Two toothed pulleys in a robot's wrist have a fixed rim on one side only. The other side must be closed so that the belt can't wander off, yet opened to change the belt.

- Datum: the centre of the pulley's free end face.
- The pulley is 57 mm across its teeth. The belt's back runs at a diameter of 62.2 mm.
- The shaft has an M6 thread in its end, on the axis.
- Free room: a radius of 40 mm, and 14 mm outward from the end face, screw head included.
- The shaft turns at about 3,000 rpm both ways, in a dry, closed chamber. The belt's edge only brushes this part.

3,000 are needed a year, two for each robot.

A plain disc under one central screw is the least that closes the pulley, and it comes off with a single key. It is laser-cut from 1.9 mm mild steel and zinc-plated. Brushing belt edges ask for no more thickness.

Its diameter is 62 mm. That stands 2.5 mm above the pulley's teeth and ends level with the belt's back, so it guides nearly the full edge of the belt. It also stays 9 mm inside the free radius.

The hole is 6.3 mm for an M6 screw. With only 0.15 mm of play each way, the disc runs nearly true at 3,000 rpm without a spigot or a second fixing.

The model, in OpenSCAD:

```openscad
// Belt flange.

$fn = 192;

eps = 0.01;

THIN = 1.9;

BELT_PITCH = 8;
WRIST_TEETH = 23;
WRIST_PULLEY = round((WRIST_TEETH * BELT_PITCH / PI - 1.6) * 10) / 10;
WRIST_RIM = WRIST_PULLEY + 5;
BORE = 6.3;

module belt_flange() {
    difference() {
        cylinder(h = THIN, d = WRIST_RIM);
        translate([0, 0, -eps])
            cylinder(h = THIN + 2 * eps, d = BORE);
    }
}

belt_flange();
```
